Customers bolt their cargo under a drone by one flat tray, which hands the load on to the legs and to uprights from the hub.

Datum: tray centre; x to the side, y fore and aft.
- Cargo: four M6 screws at 200 x 200 mm, 50 kg, at up to 3.2 g.
- Leg brackets, under the tray: M5 at x = ±219, y = ±121.6.
- Side uprights, on top: M5 pairs at x = ±178.5, y = ±8.
- Front and rear uprights, on top: M5 pairs at x = ±8, y = ±143.5. The uprights themselves stand on the tray out to y = ±162.
- The legs pass the tray's edges at x = ±254.
- Scratches, mud and rain, -20 to 60 °C.
- 100 a year.

Everything meets the tray on a flat face, so a flat plate is enough: 3 mm 6061-T6, laser-cut with all its holes in one go and no tooling.

At 3.2 g each cargo screw pulls with about 390 N. It sits near the middle of a 212 mm span between a leg bracket and an upright. Taken as a strip 100 mm wide, the plate sees roughly 140 MPa, against a yield of 276 MPa. That is an estimate, and a load test has to confirm it. In 2 mm sheet the same strip would reach about 310 MPa and bend for good.

The outline of 466 x 330 mm follows the fixings. It leaves 14 mm beyond the bracket bolts, stays 21 mm off the legs and carries the front and rear uprights in full. The tray has sixteen holes, one for each screw in the brief. More of them along the front and rear would hold nothing and would take width out of the strips that carry the cargo.

The part in FreeCAD (millimetres):

```python
"""Tray."""

import FreeCAD as App
import Part
from FreeCAD import Vector

CLEAR = {3: 3.4, 4: 4.5, 5: 5.5, 6: 6.6}
ROOT_R = 172
LEG_Y = ROOT_R / 2 ** 0.5
TRAY_W = 466
TRAY_L = 330
TRAY_T = 3
TRAY_SCREW_X, CARGO_PITCH = 219, 200
HANGER_X = 160
HANGER_W = 12
FOOT_L = 25
FOOT_SCREW = 8
POST_Y = 156
FOOT_X = HANGER_X + HANGER_W / 2 + FOOT_L / 2
FOOT_Y = POST_Y - FOOT_L / 2
FOOT_HOLES = [(s * FOOT_X, t * FOOT_SCREW) for s in (1, -1) for t in (1, -1)] + [(t * FOOT_SCREW, s * FOOT_Y) for s in (1, -1) for t in (1, -1)]
TRAY_SCREWS = [(s * TRAY_SCREW_X, t * LEG_Y) for s in (1, -1) for t in (1, -1)]
CARGO_HOLES = [(s * CARGO_PITCH / 2, t * CARGO_PITCH / 2) for s in (1, -1) for t in (1, -1)]


def hole(x, y, d):
    return Part.makeCylinder(d / 2, TRAY_T + 2, Vector(x, y, -1))


part = Part.makeBox(TRAY_W, TRAY_L, TRAY_T, Vector(-TRAY_W / 2, -TRAY_L / 2, 0))
part = part.makeFillet(4, [e for e in part.Edges if abs(e.Length - TRAY_T) < 1e-6])

holes = [hole(x, y, CLEAR[5]) for x, y in FOOT_HOLES + TRAY_SCREWS]
holes += [hole(x, y, CLEAR[6]) for x, y in CARGO_HOLES]  # cargo mount, four M6
part = part.cut(holes)

result = part
Part.show(result)
```
